A robot's hip hangs on a U-shaped yoke of bent sheet, open on its inboard side; this part closes it. From the point where the hip's axes cross, y runs along the roll axis and x inboard. The yoke's cheeks are 4 mm thick with inner faces at y = ±56, and each has six 5.5 mm holes on a 34 mm circle about the roll axis, one of them straight above it. Behind the +y cheek lies the roll drive's output, with six M4 threads on that circle; its screws can be reached only from the −y side. Between the cheeks a round drive, 98 mm across about x, reaches from x = −46 to 9, with air vents in its inboard end. A post stands at x = 52, and the hip rolls 20° each way. Loads are 32 N m of roll and 200 N down. Four are needed a year.

Hung from one cheek, the open yoke would flex, so I close it with a second, narrower U of 4 mm 5052, cut by laser and bent. It is 111 mm wide outside, 1 mm less than the gap, because two bent parts never match exactly; a shim fills the rest.

The back lies at x = 33, some 20 mm clear of the drive and well inside the post even at full roll. It is 44 mm high, with ends rounded about the roll axis, and a 74 x 22 mm slot faces the vents.

One leg has 4.5 mm holes and is clamped with the yoke to the output. Only about 2 mm remain between the other leg and the drive, too little for nuts, so that leg is tapped M5. Before the drive goes in, a 2.5 mm hex driver passes through those threads to the far screws.

CAD program (build123d, mm):

```python
"""Yoke tie. Closes the yoke to a frame. Its +y leg is clamped with the yoke to the roll output; its -y leg is tapped M5, and a straight driver reaches the output's screws through those holes.
The origin lies midway between the legs. In place that is 0.5 mm toward +y from where the hip's axes cross, as the +y leg lies on its cheek and the shim fills the gap at the other."""

import math
from build123d import *

CLEAR = {2.5: 2.9, 3: 3.4, 4: 4.5, 5: 5.5}  # ISO 273
OUTPUT_PCD = 34
OUTPUT_N = 6
YOKE_T = 4
YOKE_W = 120
TIE_T = YOKE_T
TIE_IN = 33
TIE_H = 44
TIE_WINDOW = (74, 22)
TIE_SHIM = (TIE_H, 22, 1)  # the tie goes in with this much play; its shim is cut from sheet of 0.4 to 1.5, as the bent pair asks
TIE_W = YOKE_W - 2 * YOKE_T - TIE_SHIM[2]


def polar(r, angle):
    return r * math.cos(math.radians(angle)), r * math.sin(math.radians(angle))


def bolt_circle(pcd, count, clock=0):
    return [polar(pcd / 2, clock + 360 * k / count) for k in range(count)]


def rounds(points, d, plane=Plane.XY):
    """A sketch of equal circles."""
    with BuildSketch(plane) as sketch:
        with Locations(*points):
            Circle(d / 2)
    return sketch.sketch


CHEEK_HOLES = bolt_circle(OUTPUT_PCD, OUTPUT_N, 90)


def channel(back, width, t, reach):
    """The plan of a U, bent with an inner radius of one thickness: the outside of its back at x = back, its legs running toward -x by reach."""
    with BuildSketch() as plan:
        for inset, mode in ((0, Mode.ADD), (t, Mode.SUBTRACT)):
            with BuildSketch(mode=Mode.PRIVATE) as side:
                with Locations((back - inset, 0)):
                    Rectangle(reach, width - 2 * inset, align=(Align.MAX, Align.CENTER))
                fillet(side.vertices().group_by(Axis.X)[-1], 2 * t - inset)
            add(side.sketch, mode=mode)
    return plan.sketch


with BuildPart() as tie:
    extrude(channel(TIE_IN, TIE_W, TIE_T, TIE_IN + TIE_H), TIE_H / 2, both=True)
    with BuildSketch(Plane.XZ):
        Rectangle(TIE_IN, TIE_H, align=(Align.MIN, Align.CENTER))
        Circle(TIE_H / 2)
    extrude(amount=YOKE_W, both=True, mode=Mode.INTERSECT)
    for reach, d in ((-YOKE_W, CLEAR[4]), (YOKE_W, 5)):
        extrude(rounds(CHEEK_HOLES, d, Plane.XZ), reach, mode=Mode.SUBTRACT)
    with BuildSketch(Plane.YZ.offset(TIE_IN)):
        SlotOverall(*TIE_WINDOW)
    extrude(amount=-TIE_T, mode=Mode.SUBTRACT)

result = tie.part
```
